Please design the front skin of a driverless tow tractor; we build 60 a year. Datum: front wall's front face, centreline, floor.

It closes the nose between body sides at y ±680, from the bumper's top at z 320 to the brow at z 830. It may reach 185 forward, so that the bumper touches first. Two posts behind it, at y ±180, end at x 164.

Behind it, facing forward:
- work lamps 142 x 129 at y ±280, z 672, and indicators 142 x 94 at z 515, lenses at x 158;
- headlamps, 100 across, at y ±520, z 735, which also light the corner;
- camera at z 700 and radar at z 515, both central.

It carries five M24 x 1.5 ultrasonic sensors: y ±412, z 545; y 0, z 795; and one on each corner facing 62° outward, z 715. Each corner also carries a lidar bracket facing 53° outward, on two pads welded to the skin, with a 16 mm grommet for its lead at z 478; and a side camera at z 808, whose M10 stud points 77° outward between two 4 mm pegs, 28 apart. These must not shake out of aim.

Sensors that face 53° and 62° outward want a round corner, so the plate is one sheet rolled to a 165 mm radius at both ends. That uses almost the whole depth to the wall.

I choose 8 mm S235. It holds the lidars steady, welds to the posts and gives the M24 x 1.5 sensors five turns of thread. The skin weighs about 42 kg.

The blank, about 1,550 x 510 mm, is laser cut flat with its windows and then rolled. Lamp windows are 148 mm wide, 3 mm clear of each lamp all round. The headlamp windows run on round the corners, and a 38 mm bridge remains between them and the work lamps. Each side camera has a stud hole with two peg holes that fix its aim. The cut edges are broken by 0.3 mm, because hands reach them.

CAD program (build123d, mm):

```python
"""Nose plate. x runs forward from the rear axle, so the front wall's front face, the brief's datum, lies at x 2258; y is left of the centreline, z up from the floor."""

from math import cos, hypot, radians, sin, tan
from build123d import *

UP = (0, 0, 1)
SIDES = (-1, 1)  # first copy right, second copy left
CUT = Mode.SUBTRACT
CLEAR = {3: 3.4, 4: 4.5, 5: 5.5, 6: 6.6, 8: 9, 10: 11, 12: 13.5, 14: 15.5, 16: 17.5, 20: 22}
EDGE_BREAK = 0.3  # on the cut edges of outside plates, which are too large to tumble: brushed at the bench before coating
FRONT_X = 2258
SIDE_Y = 680
NOSE_X = 2430
NOSE_R = 165
NOSE_T = 8
NOSE_Z = (320, 830)
LAMP_Y, WORK_LAMP, SIGNAL_LAMP = 280, (672, 148, 135), (515, 148, 100)  # height of the middle, window's width and height
FRONT_CAMERA = (700, 52, 46)
RADAR = (515, 80, 80)
HEADLAMP_WINDOW = [(392, 668, 676), (490, 668, 800), (515, 668, 800), (560, 668, 800), (660, 772, 800)]  # way round the nose, sill, head
LIDAR_ANGLE = 53
LIDAR_Z = 558
BRACKET_T = 5
PEG_SPAN = 28
PEG_HOLE = 4.2


def at(x, y, z, way=UP, across=None):
    """A place whose z axis points the given way."""
    return Plane((x, y, z), x_dir=across, z_dir=way).location


def pair(x, y, z):
    return [Pos(x, s * y, z) for s in SIDES]


def on(frames, places):
    """Each of the places in each of the frames."""
    return [f * p for f in frames for p in places]


def sunk(places, depth, turned=False):
    """The places moved into the work; turned round, for a nut on the far side."""
    return [p * Pos(0, 0, -depth) * Rot(180 * turned, 0, 0) for p in places]


def outline(points):
    """A face through the corners (u, v); a third number rounds that corner."""
    spots, runs = [Vector(p[0], p[1]) for p in points], []
    for k, (here, point) in enumerate(zip(spots, points)):
        if len(point) < 3 or not point[2]:
            runs.append([here])
            continue
        back, ahead = (spots[k - 1] - here).normalized(), (spots[(k + 1) % len(spots)] - here).normalized()
        half, r = radians(back.get_angle(ahead)) / 2, point[2]
        runs.append([here + back * (r / tan(half)), here + (back + ahead).normalized() * (r / sin(half) - r), here + ahead * (r / tan(half))])
    edges = []
    for run, following in zip(runs, runs[1:] + runs[:1]):
        if len(run) == 3:
            edges.append(Edge.make_three_point_arc(*run))
        if (run[-1] - following[0]).length > 1e-6:
            edges.append(Edge.make_line(run[-1], following[0]))
    return Face(Wire(edges))


def panel(u0, u1, v0, v1, r=0):
    return outline([(u0, v0, r), (u1, v0, r), (u1, v1, r), (u0, v1, r)])


def beside(points, gap):
    """The line through the corners, moved to its left by gap; each radius keeps its centre."""
    spots, moved = [Vector(p[0], p[1]) for p in points], []
    ways = [(b - a).normalized() for a, b in zip(spots, spots[1:])]
    for here, point, a, b in zip(spots, points, ways[:1] + ways, ways + ways[-1:]):
        there = here + Vector(-a.Y - b.Y, a.X + b.X) * (gap / (1 + a.dot(b)))
        moved.append((there.X, there.Y, *(r - gap * (1 if a.cross(b).Z > 0 else -1) for r in point[2:])))
    return moved


def strip(points, t):
    """The section of a bent sheet: one face runs through the corners, and the metal lies t to its left."""
    return outline(points + beside(points, t)[::-1])


def prism(face, plane, start, end, mode=Mode.ADD):
    return extrude(plane.offset(start) * face, end - start, dir=plane.z_dir, mode=mode)


def holes(places, d, depth, start=0):
    """Plain holes, from start to start + depth under each place."""
    with Locations(*sunk(places, start + depth / 2)):
        Cylinder(d / 2, depth, mode=CUT)


def break_edges(plate, size):
    """Chamfers a plate's sharp outside edges. Size 0 leaves the blank as it is cut."""
    if not size:
        return
    normals = {}
    for face in plate.faces():
        for edge in face.edges():
            normals.setdefault(edge, []).append(face.normal_at(edge.position_at(0.5)))
    chamfer([edge for edge, ways in normals.items() if ways[0].dot(ways[-1]) < 0.95 and not plate.is_inside(edge.position_at(0.5) + (ways[0] - ways[-1]) * 0.1)], size)


def round_nose(side, way, z):
    """A place on the nose's face, so far round from its middle; z points outward, y up."""
    flat = SIDE_Y - NOSE_R
    turn = max(way - flat, 0) / NOSE_R
    out = (cos(turn), side * sin(turn), 0)
    return at(NOSE_X - NOSE_R + NOSE_R * out[0], side * min(way, flat) + NOSE_R * out[1], z, out, (-out[1], out[0], 0))


NOSE_LINE = [(FRONT_X + 1, -SIDE_Y), (NOSE_X, -SIDE_Y, NOSE_R), (NOSE_X, SIDE_Y, NOSE_R), (FRONT_X + 1, SIDE_Y)]
LIDAR_SEATS = [round_nose(s, SIDE_Y - NOSE_R + NOSE_R * radians(LIDAR_ANGLE), LIDAR_Z) for s in SIDES]
PEGS = pair(0, PEG_SPAN / 2, 0)
NOSE_SONARS = [round_nose(s, way, z) for s in SIDES for way, z in ((412, 545), (695, 715))] + [round_nose(1, 0, 795)]
SIDE_CAMERAS = [round_nose(s, 738, 808) for s in SIDES]
BRACKET_WAY = Pos(0, -80, BRACKET_T)


def nose_windows(rows, x0, x1):
    for y, (z, w, h) in rows:
        prism(panel(y - w / 2, y + w / 2, z - h / 2, z + h / 2, 10), Plane.YZ, x0, x1, CUT)


def headlamp_opening(sill, head, slopes, edge_break):
    """The window's section across the plate, flared at both faces to break its edges; slopes: how sill and head rise."""
    flare, (under, over) = edge_break + 1, [hypot(1, slope) for slope in slopes]
    rim = [(-NOSE_T - 1, flare), (edge_break - NOSE_T, 0), (-edge_break, 0), (1, flare)] if edge_break else [(-NOSE_T - 4, 0), (4, 0)]
    return outline([(u, sill - v * under) for u, v in rim] + [(u, head + v * over) for u, v in reversed(rim)])


edge_break = EDGE_BREAK

with BuildPart() as p:
    prism(strip(NOSE_LINE, NOSE_T), Plane.XY, *NOSE_Z)
    nose_windows([(s * LAMP_Y, lamp) for s in SIDES for lamp in (WORK_LAMP, SIGNAL_LAMP)] + [(0, FRONT_CAMERA), (0, RADAR)], NOSE_X - NOSE_T, NOSE_X)
    holes(NOSE_SONARS, 24, NOSE_T + 3, -1)
    holes(SIDE_CAMERAS, CLEAR[10], NOSE_T + 2, -1)
    holes(on(SIDE_CAMERAS, PEGS), PEG_HOLE, NOSE_T + 2, -1)
    holes(on(LIDAR_SEATS, [BRACKET_WAY]), 16, NOSE_T + 2, BRACKET_T - 1)
    break_edges(p.part, edge_break)
    for s in SIDES:  # the headlamp windows run round the corners, square to the plate
        for a, b in zip(HEADLAMP_WINDOW, HEADLAMP_WINDOW[1:]):
            rows = [[u + (v - u) * k / 4 for u, v in zip(a, b)] for k in range(5)]
            slopes = [(v - u) / (b[0] - a[0]) for u, v in zip(a[1:], b[1:])]
            loft([round_nose(s, way, 0) * (Plane.ZY * headlamp_opening(z0, z1, slopes, edge_break)) for way, z0, z1 in rows], mode=CUT)
        for (way, z0, z1), inward in ((HEADLAMP_WINDOW[0], s), (HEADLAMP_WINDOW[-1], -s)) if edge_break else ():
            prism(headlamp_opening(*sorted((0, inward)), (0, 0), edge_break), Plane(round_nose(s, way, 0) * Plane.ZX.location), z0, z1, CUT)

result = p.part
```
